At the front of a pipe crawler's platform a sensor boom pivots on a bracket, and yields downward when it is knocked. From the pivot axis (x sideways, y forward, z up), the platform's face is at y = −47, with M5 threads at x = ±41, z = 0. A box overhangs from z = 18 upward, as far forward as y = −30.

The boom's root is 18 mm wide and 18 mm deep, with a 1 mm bush flange on each side, and turns on an 8 mm pin. Its tail, 9 mm wide from y = −7.5 back, reaches 22 mm behind the pin. The tail lies flat at z = −9 when the boom is level and flat at z = +9 when it is 30° down, and must be stopped at both. A spring of 55 to 79 N is anchored on an M5 post at x = 27, y = −24, and pulls forward at z = 24. The boom's weight makes 0.56 N m. Yearly need: 60, for wet use.

The bracket can do three jobs at once: hinge, end stops and spring anchor. Milled from 6061 and anodised, it does them in one piece 28 mm high, which stays 4 mm below the box.

Two ears, each 5.9 mm thick, stand 20.2 mm apart, so root and flanges have 0.1 mm a side. Behind the pin the slot becomes a closed pocket 18 mm high. Its floor stops the tail when the boom is level and its roof when it is 30° down. At rest the tail presses on the floor with (55 × 24 − 560) / 22 = 35 N, which 5 mm of metal carries easily. The roof, also 5 mm thick, is loaded only by a knock. A strip of it 10 mm long, across the 20.2 mm slot, yields at 4 × 240 × (10 × 5² / 6) / 20.2 = 2.0 kN. The tail then bears 20 mm behind the pin, so that takes 130 N at the boom's tip, 298 mm ahead of the pin.

A wider shoulder beside the pocket takes the spring post's M5 thread, 10 mm deep. The foot spreads to 94 mm and is 10 mm thick, so its two M5 screws lie well outside the spring and can be reached from the front.

The model, in FreeCAD:

```python
"""Boom fork. The floor of its pocket stops the boom's tail when level, the roof when it has yielded; its origin is the pivot."""

import FreeCAD as App
import Part
from FreeCAD import Vector

RIGHT = Vector(1, 0, 0)
FORWARD = Vector(0, 1, 0)
UP = Vector(0, 0, 1)
SIDES = (1, -1)
PITCH = {3: 0.5, 4: 0.7, 5: 0.8, 6: 1, 8: 1.25}
TAP_DRILL = {3: 2.5, 4: 3.3, 5: 4.2, 6: 5, 8: 6.8}
CLEARANCE = {3: 3.4, 4: 4.5, 5: 5.5, 6: 6.6, 8: 9}
PIN_D = 8
END_FLOAT = 0.1
BUSH_FLANGE = 1
CRADLE_Y = 40
CRADLE_L = 260
BOOM_PIVOT = (0, 347, 254)
ROOT_HALF = 9
FORK_REAR = CRADLE_Y + CRADLE_L - BOOM_PIVOT[1]
FORK_H, FORK_EAR, FORK_HOLE_X, FORK_FOOT, FORK_BACK, FORK_POCKET = 28, 16, 41, 10, 12, 25
FORK_GAP = ROOT_HALF + BUSH_FLANGE + END_FLOAT
SPRING_X = 27
POST_Y = -24


def holes(shape, points, way, d, depth):
    """Flat holes into the face that looks along way."""
    for point in points:
        shape = shape.cut(Part.makeCylinder(d / 2, depth, Vector(*point), -way))
    return shape


def tapped(shape, points, way, d, depth):
    """Blind threads, drilled two pitches deeper."""
    shape = holes(shape, points, way, d, depth)
    return holes(shape, points, way, TAP_DRILL[d], depth + 2 * PITCH[d])


def block(x, y, z):
    return Part.makeBox(abs(x[1] - x[0]), abs(y[1] - y[0]), abs(z[1] - z[0]), Vector(min(x), min(y), min(z)))


def mirrored(points):
    """A closed outline from its right half."""
    return [*points, *[(-x, y) for x, y in reversed(points)]]


wide, shoulder = FORK_HOLE_X + 6, SPRING_X + 5.5
edge = [(wide, FORK_REAR), (wide, FORK_REAR + FORK_FOOT), (shoulder, FORK_REAR + FORK_FOOT), (shoulder, POST_Y + 6), (FORK_EAR, POST_Y + 6), (FORK_EAR, 9)]
points = [Vector(x, y, -FORK_H / 2) for x, y in mirrored(edge)]
fork = Part.Face(Part.makePolygon(points + points[:1])).extrude(UP * FORK_H)
corners = [Vector(x, y, 0) for x, y in mirrored(edge[2:5])]
fork = fork.makeFillet(4.2, [e for e in fork.Edges if any(e.CenterOfMass.distanceToPoint(c) < 0.01 for c in corners)])

fork = fork.cut(block((-FORK_GAP, FORK_GAP), (-FORK_BACK, 10), (-FORK_H, FORK_H)))

pocket = block((-FORK_GAP, FORK_GAP), (-FORK_POCKET, 0), (-ROOT_HALF, ROOT_HALF))
# the four edges that run along y
pocket = pocket.makeFillet(4.2, [e for e in pocket.Edges if abs(e.CenterOfMass.y + FORK_POCKET / 2) < 0.01])
fork = fork.cut(pocket)

fork = holes(fork, [(FORK_EAR, 0, 0)], RIGHT, PIN_D, 2 * FORK_EAR)
fork = holes(fork, [(side * FORK_HOLE_X, FORK_REAR + FORK_FOOT, 0) for side in SIDES], FORWARD, CLEARANCE[5], FORK_FOOT)
fork = tapped(fork, [(SPRING_X, POST_Y, FORK_H / 2)], UP, 5, 10)

result = fork.removeSplitter()
Part.show(result)
```
